Needed, 3,000 a year: a short shaft that takes a robot wrist's twist drive from a mitre gear to a spur gear, at up to 10 N m and 4,840 rpm in grease. Measured from the point where the mitre gears' axes cross, the mitre gear (15 mm bore) lies at 15 to 33.5 mm with a 0.5 mm shim behind it, two 15 × 32 × 9 mm ball bearings lie at 34 to 43 and 73 to 82 mm, and the spur gear (15 mm bore, 18 long) at 82 to 100 mm. Both gears take 5 × 5 × 14 mm keys. The shaft may not project past the mitre gear towards the crossing, and a cover closes the room at 104 mm.

Two bearings that face each other need a shoulder between them. I start from 18 mm bright bar in 42CrMo4 and leave the middle 30 mm as drawn; only the ends are turned and ground, to 15.01 mm, so that the bearings and gears sit without play.

At 10 N m the 15 mm ends see 16T/πd³ = 15 MPa, so the bearings and gears set the diameter, not strength. The shaft is 87 mm long. It starts 1 mm inside the mitre gear's small end and stops 1 mm short of the cover.

One round-ended keyseat, 3 mm deep, lies under each gear. The mitre gear bears through its shim on the inner bearing. On the other end, a groove for a 15 mm retaining ring starts right behind the spur gear, and the ring holds gear and bearing against the shoulder.

CAD program (CadQuery, mm):

```python
"""Cross shaft. z = 0 is its end in the mitre gear and z runs towards the cover; the mitre gears' axes cross at z = -16."""

import cadquery as cq

SNUG = 0.01
EDGE = 0.5  # lead-in of turned edges

KEY_W, KEY_H, KEY_LENGTH, KEY_SUNK = 5, 5, 14, 3
CLIP_D, CLIP_GROOVE, CLIP_WIDTH = 15, 14.3, 1.1  # a retaining ring: its seat, its groove's diameter and width
CROSS_SHAFT_STEPS = [(15 + SNUG, 27), (18, 30), (15 + SNUG, 30)]  # (diameter, length) from z = 0 up
CROSS_SHAFT_Y, CROSS_SHAFT_KEYS, GEAR_PLANE = -16, (9, 75), 100

(lower_d, lower_length), (collar_d, collar_length), (upper_d, upper_length) = CROSS_SHAFT_STEPS

# the turned shaft, with a lead-in on each outer corner
lower = cq.Workplane("XY").circle(lower_d / 2).extrude(lower_length).faces("<Z").edges().chamfer(EDGE)
collar = (
    cq.Workplane("XY", origin=(0, 0, lower_length))
    .circle(collar_d / 2)
    .extrude(collar_length)
    .faces("<Z or >Z")
    .edges()
    .chamfer(EDGE)
)
upper = (
    cq.Workplane("XY", origin=(0, 0, lower_length + collar_length))
    .circle(upper_d / 2)
    .extrude(upper_length)
    .faces(">Z")
    .edges()
    .chamfer(EDGE)
)
shaft = lower.union(collar).union(upper)

# round-ended keyseats on the shaft's +x side
keyseats = (
    cq.Workplane(cq.Plane(origin=(round(upper_d) / 2 - KEY_SUNK, 0, 0), xDir=(0, 0, 1), normal=(1, 0, 0)))
    .pushPoints([(z, 0) for z in CROSS_SHAFT_KEYS])
    .slot2D(KEY_LENGTH, KEY_W)
    .extrude(KEY_H)
)

# the retaining ring's groove
groove = (
    cq.Workplane("XY", origin=(0, 0, GEAR_PLANE + CROSS_SHAFT_Y))
    .circle(CLIP_D - CLIP_GROOVE / 2)
    .circle(CLIP_GROOVE / 2)
    .extrude(CLIP_WIDTH)
)

result = shaft.cut(keyseats).cut(groove)
```
